The user dims a tubular lamp by turning its right-hand end with finger and thumb. This part is that end.

All heights are from the outer face of the tube's end plug:

- Lamp tube: 24.6 mm across. The turning end should carry on its round shape without standing proud.
- Rotary encoder shaft: 6 mm with a flat, 4.5 mm across the flat, ending at 6.4 mm.
- The encoder's M7 threaded bush ends at 2.5 mm. Its nut is 10 mm across flats and 2 mm high. Neither turns.
- Two flush screw heads in the plug, 9 mm from the axis, must be hidden in use but reachable for repair.
- Length: the part may reach up to 8 mm. The plug takes the other 2 mm of the lamp's 10 mm end.
- The encoder's detents hold the setting.
- 50,000 are needed a year, for dry indoor use.

Repair needs the part to come off, so it simply pushes on the shaft. It is moulded in ABS as a hollow cone, with its D-shaped bore in the same shot.

The rim is 24.2 mm across, just inside the tube, and the cone narrows to about 18 mm at the end. That shape draws freely from the mould. The shell is 1.4 mm thick at the rim and across the end, thins to about 1.3 mm where the cone nears the end, and covers the screws.

The bore is 0.08 mm smaller than the shaft, both across the diameter and across the flat, so it grips without glue. It is blind at 6.4 mm. The shaft's end meets its floor and sets a 0.4 mm gap between rim and plug, so the rim never drags.

The 8.4 mm hub starts 2.9 mm above the plug, 0.4 mm clear of the fixed bush. That leaves 3.5 mm of grip on the shaft.

CAD program (CadQuery, mm):

```python
"""Roller. Pushes on to the encoder's D shaft, clear of its nut."""

import math

import cadquery as cq

END_L = 10
COLLAR_BORE = 25
TUBE_PLAY = 0.4
TUBE_R = (COLLAR_BORE - TUBE_PLAY) / 2
PLUG_T, CAP_END_D, CAP_WALL, ROLLER_GAP = 2, 18, 1.4, 0.4
BUSH_L = 4.5
PUSH_FIT = 0.08
SHAFT_D, SHAFT_FLAT, SHAFT_L = 6, 4.5, 6.4  # the encoder's standard 6 mm D shaft, ordered short


def spun(*points):
    """The solid that an outline of (r, z) sweeps about z."""
    return cq.Workplane("XZ").polyline(points).close().revolve(360, (0, 0), (0, 1))


def cap_shell(gap):
    """The cone that ends the bar, with z = 0 on the end plug."""
    top, base, tip = END_L - PLUG_T, TUBE_R - 0.2, CAP_END_D / 2
    return spun(
        (base - CAP_WALL, gap),
        (base, gap),
        (base, gap + 0.4),
        (tip + 0.15, top - 0.4),
        (tip - 0.3, top),
        (0, top),
        (0, top - CAP_WALL),
        (tip - 0.8, top - CAP_WALL),
    )


def d_section(play=0):
    r, flat = SHAFT_D / 2 + play, SHAFT_FLAT - SHAFT_D / 2 + play
    y = math.sqrt(r**2 - flat**2)
    return cq.Workplane("XY").moveTo(flat, -y).threePointArc((-r, 0), (flat, y)).close()


top, hub, start = END_L - PLUG_T - CAP_WALL, SHAFT_D / 2 + 1.2, BUSH_L - PLUG_T + ROLLER_GAP
bore = d_section(-PUSH_FIT / 2).extrude(SHAFT_L)

result = (
    cap_shell(ROLLER_GAP)
    .union(spun((0, start), (hub, start), (hub + 0.1, top), (0, top)))
    .cut(bore)
)
```
